Where a 6.2 mm PVC-jacketed cable leaves its plug, it needs protection from sharp bends and an anchor that holds a 125 N pull. One piece should do both.

Take the plug's rear face as x=0, positive along the cable, with the cable's axis as y=z=0. Two metal half-shells close round the piece, parting at z=0. They offer a groove 11.4 mm wide and 7.6 mm high from x=−7.8 to −5.3, then a passage 8.6 x 7.6 mm that flares to 10.6 x 8 mm at the rear face. Both have half-round sides. The groove's front wall slopes back from x=−7.8 at the parting to −6.5 at top and bottom. Below the passage is a pocket 8.4 mm wide, x=−6.4 to −2.9, down to z=−6.2.

A release tab slides past at z=−4.9, so stay within 4.8 mm above and below the axis outside the plug, and within 19 mm width, or 17 mm up to x=4, where the tab's arms slide. End before x=25. The cable may be bent any way, at 0–70 °C. We need 200,000 a year.

Moulding the piece on the jacket saves a separate clamp. I use a soft TPU, Shore 90 A, which bonds to PVC.

Inside the shells it fills the groove with a flange and the pocket with a keel. The flange bears on 21 mm² and the keel on 20, so 125 N gives 3.0 MPa; the flange alone would see 5.9. The neck has 23 mm² round the cable, 5.5 MPa. Three blind holes core out the keel.

The tail is 23.5 mm long and tapers from 6.2 to 4.5 mm radius. It is flattened to 8.8 mm high, which clears the release tab. Seven slots, 0.8 mm wide at 1.75 mm pitch, cut the thinner half. They alternate between the sides and the top and bottom, so it bends in both planes. A skin of 0.65 mm stays over the jacket at every slot.

CAD program (CadQuery, mm):

```python
"""Boot. x = 0 is the plug's rear face.

Only FLANGE_X, FLANGE_END, KEEL_X and boot_anchor() count x from the plug's tip, which lies LENGTH ahead of that face.
"""

from math import radians, tan
import cadquery as cq

WIDTH = 18.35
SIDE = WIDTH / 2
LENGTH = 59.5
DRAFT = 3
FIT_DRAFT = 1  # in the keel's core holes
FIT = 0.1
BOOT_L, BOOT_H = 23.5, 8.8
BOOT_ROWS = [(0.1, 6.2), (11, 5.7), (BOOT_L, 4.5)]  # x, radius
SLOTS, SLOT_X, SLOT_PITCH, SLOT_W, SLOT_SKIN = 7, 11.3, 1.75, 0.8, 0.65
SIDE_SLOT_Y, TOP_SLOT_Z = 3.1, 2.3
FLANGE_X, FLANGE_END, FLANGE_W = 51.7, 54.2, 11.4
KEEL_X, KEEL_L, KEEL_H = 53.1, 3.5, 6.2  # the keel reaches down into the lower shell's pocket
KEEL_CORE_D, KEEL_CORE_PITCH, KEEL_CORE_DEPTH = 1.2, 2.2, 2.3
NECK_W, NECK_H, FLARE_L, FLARE_W, FLARE_H = 8.6, 7.6, 1.3, 10.6, 8  # the neck flares into the boot's root
CABLE_D = 6.2


def lean(height, degrees=DRAFT):
    """How far a drafted face runs in over its height."""
    return height * tan(radians(degrees))


def boot_anchor():
    """The part of the boot that the shells hold: flange, keel and neck."""
    top, root = NECK_H / 2 + FIT, LENGTH + BOOT_ROWS[0][0]
    flange = (
        cq.Workplane("YZ", origin=(FLANGE_X, 0, 0))
        .slot2D(FLANGE_W, NECK_H)
        .extrude(FLANGE_END - FLANGE_X)
    )
    # The flange leans back, as the groove's front wall does
    side = [(FLANGE_X, 0), (KEEL_X - FIT, top), (FLANGE_END - lean(top), top), (FLANGE_END, 0)]
    side += [(x, -z) for x, z in side[2:0:-1]]
    flange = flange.intersect(cq.Workplane("XZ").polyline(side).close().extrude(SIDE, both=True))
    neck = (
        cq.Workplane("YZ", origin=(KEEL_X, 0, 0))
        .slot2D(NECK_W, NECK_H)
        .workplane(offset=root - FLARE_L - KEEL_X)
        .slot2D(NECK_W, NECK_H)
        .workplane(offset=FLARE_L)
        .slot2D(FLARE_W, FLARE_H)
        .loft(ruled=True)
    )
    keel = (
        cq.Workplane("XY", origin=(KEEL_X + KEEL_L / 2, 0, 0))
        .placeSketch(cq.Sketch().rect(KEEL_L, NECK_W - 2 * FIT).vertices().fillet(1))
        .extrude(-KEEL_H, taper=DRAFT)
    )
    return flange.union(neck).union(keel)


root = BOOT_ROWS[0][0]

# Tapered body, flat above and below
profile = (
    cq.Sketch()
    .polygon([(root, 0), (BOOT_L, 0), *BOOT_ROWS[::-1], (root, 0)])
    .vertices(cq.selectors.NearestToPointSelector((*BOOT_ROWS[1], 0)))
    .fillet(20)
    .reset()
    .vertices(cq.selectors.NearestToPointSelector((*BOOT_ROWS[2], 0)))
    .fillet(0.5)
    .reset()
)
boot = (
    cq.Workplane("XY")
    .placeSketch(profile)
    .revolve(360, (0, 0, 0), (1, 0, 0))
    .intersect(cq.Workplane("XY").box(3 * BOOT_L, WIDTH, BOOT_H))
)

# Slots of the tail, in turn at the sides and above and below
for k in range(SLOTS):
    plane = cq.Workplane("YZ", origin=(SLOT_X + k * SLOT_PITCH, 0, 0))
    web = (WIDTH, 2 * TOP_SLOT_Z) if k % 2 else (2 * SIDE_SLOT_Y, WIDTH)
    slot = (
        plane.rect(WIDTH, WIDTH).extrude(SLOT_W / 2, both=True)
        .cut(cq.Workplane(plane.plane).rect(*web).extrude(SLOT_W, both=True))
        .cut(cq.Workplane(plane.plane).circle(CABLE_D / 2 + SLOT_SKIN).extrude(SLOT_W, both=True))
    )
    boot = boot.cut(slot)

# The anchor, its keel cored out
boot = boot.union(boot_anchor().translate((-LENGTH, 0, 0)))
cores = (
    cq.Workplane("XY", origin=(KEEL_X + KEEL_L / 2 - LENGTH, 0, -KEEL_H))
    .rarray(KEEL_CORE_PITCH, KEEL_CORE_PITCH, 1, 3)
    .circle(KEEL_CORE_D / 2)
    .extrude(KEEL_CORE_DEPTH, taper=FIT_DRAFT)
)
boot = boot.cut(cores)
boot = boot.cut(cq.Workplane("YZ").circle(CABLE_D / 2).extrude(LENGTH, both=True))

result = boot
```
